A handling robot stands on a welded floor stand. This part is the stand's upright body, between a floor plate and a top plate.

- Floor plate: 1,070 mm square. Top plate: 594 mm square, its underside 575.5 mm above the floor plate. Both are welded on, and the top is ground level afterwards.
- From the stand's middle, the robot's four M20 bolts enter the top plate at x = −210 and +156, y = ±218 mm.
- Eight upright stiffening plates, 12 mm thick, will be welded to its sides and cut to suit it.
- Worst loads: 14 kN m of tilting, 9.3 kN m of twist, 615 kg of weight.
- When the robot picks up its load, the tilting moment changes by 1.2 kN m. This part's bending may then move the tool, 2.4 m out, by 0.05 mm at most.
- Indoor packing hall, occasional splashes.
- 1,200 a year.

Stiffness decides here, not strength. I take a square tube of S235, 460 mm across with 10 mm walls. Its second moment is 6.1 x 10⁸ mm⁴, so 1.2 kN m tilts it by 5.4 microradians, or 0.013 mm at the tool. A 250 mm tube with the same wall would allow 0.085 mm and fail. At 14 kN m the stress is only 5 MPa.

The closed section also carries the twist, at about 2 MPa. An open frame of the same weight would wind up far more.

The width brings the walls, 220 to 230 mm from the middle, under the bolts at 218 mm, so their pull goes almost straight down into the tube. Flat sides up to the 14 mm corner radius let the stiffening plates stand close to the corners, where the neighbouring wall backs them.

The piece is sawn square to 575.5 mm and needs no machining, as the top plate is ground after welding. A width of 460 mm lies between the usual tube sizes of 450 and 500, so the tube has to be ordered specially.

The model, in build123d:

```python
"""Column."""

from build123d import *

RISER_H = 630
FLOOR_T = 25
TOP_T = 29.5
COLUMN, COLUMN_WALL, COLUMN_R = 460, 10, 14
COLUMN_H = RISER_H - TOP_T - FLOOR_T

with BuildPart() as column:
    with BuildSketch():
        RectangleRounded(COLUMN, COLUMN, COLUMN_R)
        RectangleRounded(COLUMN - 2 * COLUMN_WALL, COLUMN - 2 * COLUMN_WALL, COLUMN_R - COLUMN_WALL, mode=Mode.SUBTRACT)
    extrude(amount=COLUMN_H)

result = column.part
```
